This part holds a panelboard's two live bars (240 V, impulse 4 kV) off an earthed steel pan, and supports the inner ends of six breakers.

From the middle of the breakers, heights from the pan, in mm:
- Bars: 20 x 5, at x ±35, y -78.5 to 97.5, underside 11.8 high, with screw holes at y ±50. At a 17 kA peak they repel with 2 x 10⁻⁷ x 17,000² / 0.07 = 830 N/m, or 145 N each.
- An M8 bolt at x ±35, y 87.5 ends 8 below each bar. Its nut, 13 across flats, mustn't turn.
- Breaker walls, up to 5.4 thick in pairs, rest 25.3 high every 25 from y -75 to 75, from x ±7.5 outward.
- Insulating barriers, 34 x 1.5, stand on the same lines. Connectors 17 deep pass between.
- Pan: 166.8 wide inside; M5 studs with 6.5 flanges at x ±67, y -55.5 and 74.5.

5,000 a year.

One moulding insulates, spaces and supports everything in the middle of the board. I choose BMC, a glass-filled polyester: it is stiff, stands heat and arcs, and moulds these ribs in one shot. It is compression-moulded, parted at its flat back.

The base is 152 x 186 mm and 3 mm thick. The screws' pilot holes and the nut pockets stop at this floor, so no live metal reaches through to the pan. Each bar is screwed to two pads against the 145 N. A 20 mm boss with a hexagonal pocket, 13.4 mm across flats and 8.8 mm deep, holds the nut and clears the bolt's end.

Seven ribs, 5.6 mm thick at the foot, carry the paired breaker walls and end 0.5 mm short of the bars. The 19.4 mm between them passes the connectors. A slot 3 mm deep in each rib holds a barrier. The stud holes are 7 mm, to clear the weld flanges.

The model, in CadQuery:

```python
"""Bus carrier. Insulates the bars from the pan; its ribs part the phases, carry the breakers and hold the barriers."""

import math

import cadquery as cq

SHEET = 1.2
DRAFT = 0.6  # degrees on mouldings
PLAY = 0.2  # on the diameter of moulded and punched pivots and seats
PILOT_HOLE = {2.9: 2.4, 3.5: 2.9}  # for tapping screws in thermosets
BRANCH_Z = 230.5
POLE_PITCH, ROWS = 25, 6  # bolt-on branch breakers, 25 a pole
RAIL_HIGH = 26.5
CARRIER_W, CARRIER_BOTTOM, CARRIER_TOP, CARRIER_T = 152, 148, 334, 3
CARRIER_STUDS = [(x, z) for x in (-67, 67) for z in (175, 305)]
RIB_T, RIB_W, BAR_SEAT, BAR_SEAT_ROWS = 5.6, 49, 10, (1, 5)
BARRIER_T = 1.5
BARRIER_W = 34
BARRIER_ROOT = 3
BAR_X = 35
BAR_W = 20
BAR_HIGH = 13
BAR_BOLT_Z = 318
STUD_HOLE = 7
NUT_POCKET = 13.4
NUT_SEAT = 20
SIDES = (-1, 1)


def levelled(points, height):
    """Places in the product's front view, as seen from an origin at that height."""
    return [(x, z - height) for x, z in points]


def drafted(length, width, radius, start, end, x=0, y=0):
    """A block with rounded corners between two levels, narrowing as it goes."""
    field = cq.Sketch().rect(length, width).vertices().fillet(radius)
    return cq.Workplane("XY", origin=(x, y, start)).placeSketch(field).extrude(end - start, taper=DRAFT)


BARRIERS_Y = [(ROWS / 2 - k) * POLE_PITCH for k in range(ROWS + 1)]
BAR_SCREWS = [(side * BAR_X, BARRIERS_Y[k]) for side in SIDES for k in BAR_SEAT_ROWS]

seat, rib = BAR_HIGH - SHEET, RAIL_HIGH - SHEET
bolts = [(side * BAR_X, BAR_BOLT_Z - BRANCH_Z) for side in SIDES]

carrier = drafted(
    CARRIER_W, CARRIER_TOP - CARRIER_BOTTOM, 5, 0, CARRIER_T, y=(CARRIER_BOTTOM + CARRIER_TOP) / 2 - BRANCH_Z
)
for y in BARRIERS_Y:
    carrier = carrier.union(drafted(RIB_W, RIB_T, 1, CARRIER_T, rib, y=y))
carrier = carrier.cut(
    cq.Workplane("XY", origin=(0, 0, rib - BARRIER_ROOT))
    .pushPoints([(0, y) for y in BARRIERS_Y])
    .rect(BARRIER_W + 2 * PLAY, BARRIER_T + PLAY)
    .extrude(BARRIER_ROOT)
)
for x, y in BAR_SCREWS:
    carrier = carrier.union(drafted(BAR_W + 3, BAR_SEAT, 2, CARRIER_T, seat, x, y))
carrier = carrier.cut(
    cq.Workplane("XY", origin=(0, 0, CARRIER_T))
    .pushPoints(BAR_SCREWS)
    .circle(PILOT_HOLE[3.5] / 2)
    .extrude(seat - CARRIER_T)
)
for x, y in bolts:
    carrier = carrier.union(
        cq.Workplane("XY", origin=(x, y, CARRIER_T)).circle(NUT_SEAT / 2).extrude(seat - CARRIER_T, taper=DRAFT)
    )
    carrier = carrier.cut(
        cq.Workplane("XY", origin=(x, y, seat))
        .polygon(6, NUT_POCKET / math.cos(math.pi / 6))
        .extrude(CARRIER_T - seat, taper=DRAFT)
    )
carrier = carrier.cut(
    cq.Workplane("XY").pushPoints(levelled(CARRIER_STUDS, BRANCH_Z)).circle(STUD_HOLE / 2).extrude(CARRIER_T)
)

result = carrier
```
